Where a motor lead leaves a machine's steel frame and hangs in a free loop, something must take the pull before it reaches the terminals.

Requirements:
- Hold a cable gland with an M25x1.5 thread, 8 mm long, and a hexagon of 29 mm across flats. The lead is 12 to 13 mm thick.
- Sit on the flat face of a steel tube; the smaller tube is 50 mm square with 38 mm of flat.
- Leave room for a spanner between gland and tube.
- Withstand 200 N along the gland's axis, which runs parallel to the tube's face.
- Have no sharp corner that a swinging cable could catch.
- Eight a year.

A flat tab welded edge-on to the tube is enough. It is laser cut from 8 mm S235, 70 mm long and 60 mm wide.

The thickness matches the gland's thread: 8 mm gives five turns of M25x1.5, so the gland screws straight in and needs no nut behind. The hole lies 35 mm from the tube. Half the gland's hexagon takes 17 mm of that, which leaves 18 mm for the spanner.

A pull of 200 N at 35 mm bends the root with 7 N m. On the narrower tube only 38 mm of the edge meets flat steel, which gives 17 MPa. The two outer corners are rounded to 15 mm, so the loop slides off them. Left square, the two corners at the root would stand 5 mm past the 50 mm tube on either side, where the loop could still catch. They are rounded too, to 11 mm, which leaves just the 38 mm of edge that meets the flat.

The model, in OpenSCAD:

```openscad
// Cable tab. Its gland takes the pull where a lead leaves the frame.

$fn = 96;
eps = 0.01;

// glands EN 62444
CABLE_GRIP_THREAD = 25;
GRIP_TAB = [70, 60, 8];
GRIP_HOLE = 35;

wide = GRIP_TAB[1];
root_radius = 11;
end_radius = 15;

module outline() {
    hull()
        for (side = [-1, 1]) {
            // The root's corners leave the 38 of edge that meets the flat of a 50 mm tube
            translate([root_radius, side * (wide / 2 - root_radius)])
                circle(r = root_radius);
            translate([GRIP_TAB[0] - end_radius, side * (wide / 2 - end_radius)])
                circle(r = end_radius);
        }
}

difference() {
    linear_extrude(height = GRIP_TAB[2], center = true)
        outline();
    translate([GRIP_HOLE, 0, 0])
        cylinder(d = CABLE_GRIP_THREAD, h = GRIP_TAB[2] + 2 * eps, center = true);
}
```
